A springy conductor carries one moving contact of a 10 A relay and swings with the armature by 2.7 degrees. All places are measured from the hinge line and the armature's rear face: an insulating block grips the part from 3.2 to 14.2 down, with its middle 6.15 forward, and the contact's 2.4 mm shank sits 29.2 down and 0.17 forward, square to the fixed contacts when the armature is at rest. A flexible lead of 0.6 mm² is soldered on above the block. Contact force should be about 0.35 N at a little over 0.3 mm of bending, and must not change much when the posts are set. There is no heat treatment in the works. Demand is 1,000,000 a year.

Force and travel ask for about 1 N/mm over the 15 mm between block and contact. Phosphor bronze gives that at 5.5 x 0.3 mm: a straight leaf would have 1.2 N/mm, and the longer path of the crank brings it to about 1.06. It gets its spring from rolling, so it needs no heat treatment. The stress at the root is 0.35 x 15 / 0.0825 = 64 MPa, which is low for a part that bends at every operation.

At rest the contact lies 6 mm behind the root, so the leaf is cranked at 35 degrees. Its bends have a 1 mm inside radius, over three times the thickness, which hard strip can take. At rest the last 5 mm lean 2.7 degrees, so that the contact meets its partner squarely.

The model shows the leaf free, as it is formed. At rest the front fixed contact bends it back; a leaf formed to its shape at rest would only touch there with the armature at 2.7 degrees, with no force. So the free shape brings the contact forward by 0.33 / 1.06 = 0.31 mm, to 0.48 mm from the armature's rear face. The push also turns the tip by 1.8 degrees and, because of the crank, lifts it by 0.1 mm, so the free leaf's last 5 mm lean 0.9 degrees and its contact sits 29.3 mm down. The front contact then presses it to its place at rest, with 0.33 N.

Two 1.5 mm holes let the block's plastic key the root. The upper end is a round eye with a 1.4 mm hole for the lead.

The model, in OpenSCAD:

```openscad
// Leaf, free, as it is formed. Origin on the hinge line. The crank brings the tip between the fixed contacts.

$fn = 96;

SIDES = [-1, 1];
BLADE_T = 0.51;
NC_Y = 10.85;
EYE_D = 1.4;
FRAME_TOP_Z = 46.2;
HINGE_Y = 6.5;
SWING = 2.7;  // the armature's angle at rest; pulled in, it stands at 0
ARM_T = 1.5;
CARRIER_DOWN = 8.7;
STAND_OFF = 4.5;  // from armature to leaf: over 4 of creepage, and over 3 of air to the steel lugs on which the armature hangs, for 250 V (IEC 61810-1)
LEAF_W = 5.5;
LEAF_T = 0.3;
LEAF_R = 1;
CRANK_ANGLE = 35;
LEAF_TIP_L = 5;
// how the front contact moves the tip at rest, with 0.33 N; the free shape makes up for it
PRESS_BACK = 0.31;
PRESS_UP = 0.1;
PRESS_TURN = 1.8;
TIP_LEAN = SWING - PRESS_TURN;
LEAF_EYE_DOWN = 0.5;
KEY_D = 1.5;
KEY_PITCH = 5;
CONTACT_Z = 17;
CONTACT_H = 1.2;
SHANK_D = 2.4;
KEYS = [for (s = SIDES) s * KEY_PITCH / 2 - CARRIER_DOWN];
LEAF_Y = NC_Y - BLADE_T / 2 - 2 * CONTACT_H - LEAF_T / 2;
LEAF_ROOT_Y = ARM_T + STAND_OFF + LEAF_T / 2;
BEND_STEPS = 16;

// Places on the leaf's middle line, as [y, z] from the hinge.
CONTACT = [PRESS_BACK, -PRESS_UP]
    + turn([LEAF_Y - HINGE_Y, CONTACT_Z - FRAME_TOP_Z], -SWING);
EYE = [LEAF_ROOT_Y, -LEAF_EYE_DOWN];

// A [y, z] point turned about the x axis.
function turn(p, a) = [p[0] * cos(a) - p[1] * sin(a), p[0] * sin(a) + p[1] * cos(a)];

// Direction square to the leaf where it leans by an angle.
function square_to(lean) = [cos(lean), -sin(lean)];

// Middle line of a leaf as [y, z] from the hinge: past the eye, the two bends of the crank, past the contact.
function leaf_corners() =
    let (
        knee = CONTACT + turn([0, LEAF_TIP_L], -TIP_LEAN),
        rise = (LEAF_ROOT_Y - knee[1 - 1]) / tan(CRANK_ANGLE)
    )
    [
        EYE + [0, LEAF_W],
        [LEAF_ROOT_Y, knee[1] + rise],
        knee,
        CONTACT - turn([0, LEAF_W], -TIP_LEAN)
    ];

// Arc of a bend at an offset from the middle line; its centre lies on the given side of the leaf.
function bend(corner, before, after, side, offset) =
    let (
        r = side * (LEAF_R + LEAF_T / 2),
        centre = corner + r / cos((after - before) / 2) * square_to((before + after) / 2)
    )
    [for (i = [0 : BEND_STEPS])
        centre + (offset - r) * square_to(before + (after - before) * i / BEND_STEPS)];

// Outline of the leaf's face at an offset from its middle line, rounded at the bends.
function leaf_side(offset) =
    let (c = leaf_corners())
    concat(
        [c[0] + offset * square_to(0)],
        bend(c[1], 0, CRANK_ANGLE, -1, offset),
        bend(c[2], CRANK_ANGLE, TIP_LEAN, 1, offset),
        [c[3] + offset * square_to(TIP_LEAN)]
    );

// Disc square to the leaf, centred on a place.
module disc(place, lean, d, t) {
    translate([0, place[0], place[1]])
        rotate([-90 - lean, 0, 0])
            cylinder(d = d, h = t, center = true);
}

// Cranked strip, wider and longer than the leaf.
module strip() {
    front = leaf_side(LEAF_T / 2);
    back = leaf_side(-LEAF_T / 2);
    rotate([90, 0, 90])
        linear_extrude(height = 2 * LEAF_W, center = true)
            polygon(concat(front, [for (i = [len(back) - 1 : -1 : 0]) back[i]]));
}

module leaf() {
    difference() {
        // The strip, trimmed to width and rounded about the eye and the contact.
        intersection() {
            strip();
            hull() {
                disc(EYE, 0, LEAF_W, 4 * LEAF_W);
                disc(CONTACT, TIP_LEAN, LEAF_W, 4 * LEAF_W);
            }
        }
        disc(EYE, 0, EYE_D, 2 * LEAF_T);
        for (z = KEYS)
            disc([LEAF_ROOT_Y, z], 0, KEY_D, 2 * LEAF_T);
        disc(CONTACT, TIP_LEAN, SHANK_D, 2 * LEAF_T);
    }
}

leaf();
```
